Design the removable rear panel of an electrical cabinet on wheels. Technicians take it off to reach the electronics, and the mains enters through it. 300 a year.

Seen from behind, x is measured to the right of the centre line and z up from the floor.

- Two posts, 40 mm wide, stand at x = ±200, with M5 threads at z = 180, 520 and 860.
- Side panels begin at x = ±235; a hood begins at z = 900. The bottom may go down to z = 110.
- Mains inlet at x -110, z 240: body 27.4 × 57.4, screws 40 apart.
- Main switch at x -15, z 280: body 44 square, four screws on a 56 mm square.
- The panel must be earthed, with the point at x 130, z 240.
- Warm air from the top shelf, above z = 710, has to get out, and fingers must stay out.

Pulling the mains plug tugs at it daily.

Everything the panel meets lies in one plane, so it stays a flat sheet: 2 mm aluminium 5052, cut by laser in one setting with all its openings. It weighs about 2 kg, light enough to take off with one hand. Metal also lets it be earthed, by a 5.5 mm hole for an M5 stud.

It measures 468 × 780 mm, from z = 118 to 898. That leaves 1 mm to each side panel and 2 mm to the hood.

Six 5.5 mm holes match the posts. The nearest one is 90 mm to the side of the inlet's middle and 60 mm below it, so the plug's pull goes into the frame over a short way, 108 mm.

Inlet and switch get cut-outs of 28 × 58 and 45 × 45 mm, with 3.4 mm holes for their screws. Around z = 790 there are 18 slots of 70 × 5 mm, about 6,200 mm² in all. At 5 mm they are too narrow for a finger.

The part in CadQuery (millimetres):

```python
"""Rear door, seen from behind: x to the right, y up from the floor (the brief's z). Its inner face, z = 0, lies on the posts."""

import cadquery as cq

CLEARANCE = {2.5: 2.9, 3: 3.4, 4: 4.5, 5: 5.5, 6: 6.6, 8: 9, 10: 11, 12: 13.5}
RIM_Y = 235  # the side panels begin here, and the door lies between them
FRAME_Y = 200
DOOR_SCREW_Z = (180, 520, 860)
SHEET = 2
PANEL_HALF = RIM_Y - 1
DOOR_SPAN = (118, 898)
INLET_AT = (-110, 240)
INLET_CUTOUT = (28, 58)
INLET_SCREWS = 40
DOOR_EARTH_AT = (130, 240)
ISOLATOR_AT = (-15, 280)
ISOLATOR = (44, 60)
ISOLATOR_SCREWS = 56
LOUVRE, LOUVRE_Z, LOUVRE_GRID, LOUVRE_PITCH = (70, 5), 790, (3, 6), (90, 14)


def rounded_plate(center, width, height, radius):
    return (
        cq.Workplane("XY", origin=(*center, 0))
        .rect(width, height)
        .extrude(SHEET)
        .edges("|Z")
        .fillet(radius)
    )


door = rounded_plate((0, sum(DOOR_SPAN) / 2), 2 * PANEL_HALF, DOOR_SPAN[1] - DOOR_SPAN[0], 3)

screws = (
    cq.Workplane("XY")
    .pushPoints([(side * FRAME_Y, z) for side in (-1, 1) for z in DOOR_SCREW_Z] + [DOOR_EARTH_AT])
    .circle(CLEARANCE[5] / 2)
    .extrude(SHEET)
)

# fused IEC 60320 C14 inlet
inlet = rounded_plate(INLET_AT, *INLET_CUTOUT, 1)
inlet_screws = (
    cq.Workplane("XY", origin=(*INLET_AT, 0))
    .rarray(INLET_SCREWS, 1, 2, 1)
    .circle(CLEARANCE[3] / 2)
    .extrude(SHEET)
)

isolator = rounded_plate(ISOLATOR_AT, ISOLATOR[0] + 1, ISOLATOR[0] + 1, 2)
isolator_screws = (
    cq.Workplane("XY", origin=(*ISOLATOR_AT, 0))
    .rarray(ISOLATOR_SCREWS, ISOLATOR_SCREWS, 2, 2)
    .circle(CLEARANCE[3] / 2)
    .extrude(SHEET)
)

louvres = (
    cq.Workplane("XY", origin=(0, LOUVRE_Z, 0))
    .rarray(*LOUVRE_PITCH, *LOUVRE_GRID)
    .slot2D(*LOUVRE)
    .extrude(SHEET)
)

result = (
    door.cut(screws)
    .cut(inlet)
    .cut(inlet_screws)
    .cut(isolator)
    .cut(isolator_screws)
    .cut(louvres)
)
```
